Three current transformers of about 50 kg each stand on this shelf outdoors. Take the middle of its top as datum, x along it and y toward the breaker's poles.

- Transformers: x = -710, 0 and 710, y = -49.5. Each has a 232 x 256 mm base with four M12 bolts at ±88, ±105 from its centre. Four M12 bolt heads project 7.5 mm below the base at ±85, ±45.
- Cables: one M20 gland for each transformer, at its x and y = 106.5.
- Lifting eyes, M12: x = ±382, y = -137.5 and 92.5.
- Supports: two towers, from x = 507 to 888 on each side, their tops 107 mm below the datum. Separate ribs will tie the shelf down there.

The middle transformer stands clear of both towers. Bars at the transformers' tops steady them against the lines. One shelf goes into each of 300 breakers a year.

The middle transformer hangs over a 1,014 mm span, so stiffness decides the shape. A flat 4 mm plate 365 mm wide would sag 26 mm under its 490 N. Folding both long edges down makes a channel. The moment of 490 N x 1,014/4 = 124 N m then causes only about 5 MPa, and the sag is negligible.

The sides are 107 mm deep, so they stand directly on the towers and set the height. The channel opens downward: it sheds rain and leaves its underside free for nuts, ribs and cables.

It is S235, 1760 x 365 mm, cut by laser with two bends of 4 mm inside radius. That needs no special tool at 300 a year. All holes come from the same cut: 13.5 mm for the M12 bolts, 20.3 mm for the glands, and 26 mm to let the bolt heads sink in, so that each base lies flat.

CAD program (OpenSCAD, mm):

```openscad
// Shelf. Channel, open below; its top face is z = 0.

$fn = 96;
eps = 0.01;

CLEAR_M12 = 13.5;
GLAND_HOLE = 20.3;
POLE_PITCH = 710;
POLES = [-POLE_PITCH, 0, POLE_PITCH];
STAND_FRONT = -660;
SHELF_W = 1760;
SHELF_D = 365;
SHELF_H = 107;
SHELF_T = 4;
SHELF_R = 4;  // inside the bends
SHELF_Y = STAND_FRONT + SHELF_D / 2;
EYES = [for (x = [-382, 382], y = [-615, -385]) [x, y]];
CT_Y = -527;
CT_BOLTS = corners(88, 105);
CT_INSERTS = corners(85, 45);
PRIMARY_T = 12;
PRIMARY_LOW_Y = 76;
SCREEN_T = 8;
SCREEN_Y = PRIMARY_LOW_Y + PRIMARY_T + 20;
SMALL_INSERT = [5, 10, 20];
CT_STUD_Y = SCREEN_Y + SCREEN_T + 4 + SMALL_INSERT[2];
CT_GLAND_Y = CT_STUD_Y + 16;

function corners(x, y) = [for (sx = [-1, 1], sy = [-1, 1]) [sx * x, sy * y]];

module bore(d, z0, z1, at = [[0, 0]]) {
    for (p = at)
        translate([p[0], p[1], z0 - eps])
            cylinder(d = d, h = z1 - z0 + 2 * eps);
}

// A block below y = 0 with its two upper corners rounded.
module round_top(w, h, r) {
    hull() {
        translate([-w / 2, -h])
            square([w, h - r]);
        for (s = [-1, 1])
            translate([s * (w / 2 - r), -r])
                circle(r);
    }
}

// The section of bent sheet.
module folded() {
    difference() {
        round_top(SHELF_D, SHELF_H, SHELF_R + SHELF_T);
        translate([0, -SHELF_T])
            round_top(SHELF_D - 2 * SHELF_T, SHELF_H - SHELF_T + eps, SHELF_R);
    }
}

seats = [for (x = POLES) [x, CT_Y - SHELF_Y]];

module shelf() {
    difference() {
        rotate([90, 0, 90])
            linear_extrude(SHELF_W, center = true)
                folded();
        bore(CLEAR_M12, -SHELF_T, 0, [for (seat = seats, bolt = CT_BOLTS) seat + bolt]);
        bore(CLEAR_M12, -SHELF_T, 0, [for (eye = EYES) eye - [0, SHELF_Y]]);
        bore(26, -SHELF_T, 0, [for (seat = seats, head = CT_INSERTS) seat + head]);  // room for bolt heads
        bore(GLAND_HOLE, -SHELF_T, 0, [for (seat = seats) seat + [0, CT_GLAND_Y]]);
    }
}

shelf();
```
